In a quadrupole mass filter for 1 to 200 amu, with peaks no wider than 1 amu, four round electrodes must leave a field radius of 2.62 mm between them. Each lies in the ground seats of two alumina rings, 6 mm in diameter (+0.004 / 0) and centred 5.62 mm off the axis, and is pulled outward by an M1.6 screw at the middle of each ring, 7 and 138.2 mm above the lower of two earthed plates 152 mm apart; the screws reach 2.1 to 2.9 mm into it. It carries up to 881 V, with RF at 2.76 MHz, and should keep 1 mm from the plates; ions enter at about 12 eV, the filter is baked at 200 °C in high vacuum, and 1,200 electrodes are needed a year.

Peak width sets both length and accuracy. The narrowest peak is about 4e9 × 12 / (2.76e6 × 0.15)² = 0.28 amu for a 150 mm rod; at 100 mm it would be 0.63. The 150 mm also leaves 1 mm to each earthed plate.

The diameter is 6 mm, 0 / -0.004. The screws pull each rod against the outside of its seat, so an undersized rod widens the field by the full difference: 2 × 0.004 / 2.62 × 200 = 0.6 amu at the top of the range. A radius 1.145 times the field's suits round rods.

It is 304L bar of 6.35 mm, sawn, drilled, tapped and stress relieved, and ground last, so that earlier work can't bend the finished surface. Grinding takes 0.175 mm a side.

The two M1.6 threads are 3.5 mm deep, at 6 and 137.2 mm from the lower end. Their core holes stop 1.8 mm short of the far side, so the surface that faces the ions stays whole.

The model, in build123d:

```python
"""Filter rod."""

from types import SimpleNamespace as Sizes
from build123d import *

M1_6 = Sizes(d=1.6, pitch=0.35, clear=1.8, loose=2, head=3, key=1.5)
ROD_D = 6
ROD_L = 150
ROD_GAP = 1
ROD_TAP = 3.5
RING_H = 14
WAVE_ROOM = 2.3
ENTRANCE = Sizes(d=32, t=9.5, head=3.5, taper=25, spigot=29.95, groove=28.4, groove_w=3.15, pocket=19.5, roof=5, aperture=3, well=8)
FILTER_L = ROD_L + 2 * ROD_GAP
RINGS_L = FILTER_L + ENTRANCE.roof - ENTRANCE.t - WAVE_ROOM
ROD_SCREW_ZS = (RING_H / 2, RINGS_L - RING_H / 2)
UP = (Align.CENTER, Align.CENTER, Align.MIN)
DOWN = (Align.CENTER, Align.CENTER, Align.MAX)


def upright(r, angle, z):
    """A place off the axis, with its x pointing outward."""
    return Rot(Z=angle) * Pos(r, 0, z)


def radial(r, angle, z):
    """A place off the axis, with its z pointing outward."""
    return upright(r, angle, z) * Rot(Y=90)


def holes(places, d, depth=None):
    """Holes in the piece being built, down the z of each place; through if no depth is given."""
    with Locations(*places):
        if depth:
            Cylinder(d / 2, depth, align=DOWN, mode=Mode.SUBTRACT)
        else:
            Hole(d / 2)


def core_depth(thread, depth):
    return depth + 2 * thread.pitch


def tapped(places, thread, depth):
    """Blind threads, with the core hole running on under them."""
    holes(places, thread.d, depth)
    holes(places, thread.d - thread.pitch, core_depth(thread, depth))


with BuildPart() as rod:
    Cylinder(ROD_D / 2, ROD_L, align=UP)
    tapped([radial(ROD_D / 2, 0, z - ROD_GAP) for z in ROD_SCREW_ZS], M1_6, ROD_TAP)

result = rod.part
```
